Closes a train of three gears on the side of a robot's wrist and keeps their grease in. Datum: the first gear's axis on the mounting face, X toward the last gear.

- Gears: tip radii 31.5, 24 and 25.5 mm, at X 0, 52.5 and 99. Screw heads on the end shafts reach 29 mm from the face.
- Mounting face: flat, with M4 threads 9 mm deep at (−21, ±37), (58, ±37) and (117, ±29). A gasket 0.8 mm thick when squeezed lies between.
- Grease is pumped in through an M10 × 1 nipple, and air leaves by an M10 × 1 plug. Both must be reachable from outside.
- The wrist moves fast and may knock against things, so the cover should be light, with no sharp outer edges.
- Oil mist outside. 400 a year.

The gears lie in a row that narrows, so the cover follows them: two arcs joined by tangents, 49 and 39 mm in radius at the rim, 34.5 and 28 mm inside. That leaves 3 mm round the first gear and 2.5 mm round the last.

The pocket is 30 mm deep. With the gasket the shaft screws clear the roof by 1.8 mm. The roof is 5 mm thick, enough for five turns of the M10 × 1 threads.

The rim is 11 to 14.5 mm wide, because the screws pass down through it and the gasket needs land on both sides of them. It is only 18 mm high, so ordinary M4 × 25 screws reach the threads, with their heads on top of it.

At 400 a year a die would be slow to pay back. The cover is milled from 6061-T6 plate, which is light and dense enough to hold grease. Its upper edge is rounded to 5 mm and the rim's to 1 mm, which stops short of the screws' heads, and it is painted.

Above the rim a wall of 2 mm goes on round the pocket, 0.6 mm or more clear of the screws' heads. In a rim as high as the roof, the screws would need 7.5 mm counterbores, which would cut into the 5 mm rounding. Outside the last two only 1.1 mm of wall would be left, and it would end in an edge of about 40°. The low rim also saves 0.2 kg, and the cover weighs 0.42 kg.

CAD program (CadQuery, mm):

```python
"""Gear cover."""

import math
import cadquery as cq

CROSS_TEETH, IDLER_TEETH, COUNTER_TEETH = 40, 30, 32
IDLER_X = 0.75 * (CROSS_TEETH + IDLER_TEETH)
COUNTER_X = IDLER_X + 0.75 * (IDLER_TEETH + COUNTER_TEETH)
COVER_R = (49, 39)
COVER_ROOM = (34.5, 28)
COVER_CROWN = (36.5, 30)  # the wall above the rim, clear of the screws' heads
COVER_H = 35
COVER_RIM_H = 18  # the heads bear on it, so that no counterbore cuts a rounded edge
COVER_DEPTH = 30
COVER_SCREWS = [(-21, 37), (-21, -37), (58, 37), (58, -37), (COUNTER_X + 18, 29), (COUNTER_X + 18, -29)]
COVER_PORTS = [(26, 16), (76, -12)]


def polar(r, degrees):
    return r * math.cos(math.radians(degrees)), r * math.sin(math.radians(degrees))


def pear(radii, apart):
    """Two circles on X and their common tangents."""
    turn = math.degrees(math.acos((radii[0] - radii[1]) / apart))
    (ax, ay), (bx, by) = polar(radii[0], turn), polar(radii[1], turn)
    return (
        cq.Workplane("XY")
        .moveTo(ax, ay)
        .threePointArc((-radii[0], 0), (ax, -ay))
        .lineTo(apart + bx, -by)
        .threePointArc((apart + radii[1], 0), (apart + bx, by))
        .close()
    )


cover = pear(COVER_R, COUNTER_X).extrude(COVER_RIM_H).faces(">Z").edges().fillet(1)
cover = cover.union(pear(COVER_CROWN, COUNTER_X).extrude(COVER_H))
cover = cover.faces(">Z").edges().fillet(5)
cover = cover.cut(pear(COVER_ROOM, COUNTER_X).extrude(COVER_DEPTH))

screws = cq.Workplane("XY").pushPoints(COVER_SCREWS).circle(4.5 / 2).extrude(COVER_RIM_H)
ports = (
    cq.Workplane("XY")
    .workplane(offset=COVER_DEPTH)
    .pushPoints(COVER_PORTS)
    .circle(10 / 2)
    .extrude(COVER_H - COVER_DEPTH)
)

result = cover.cut(screws).cut(ports)
```
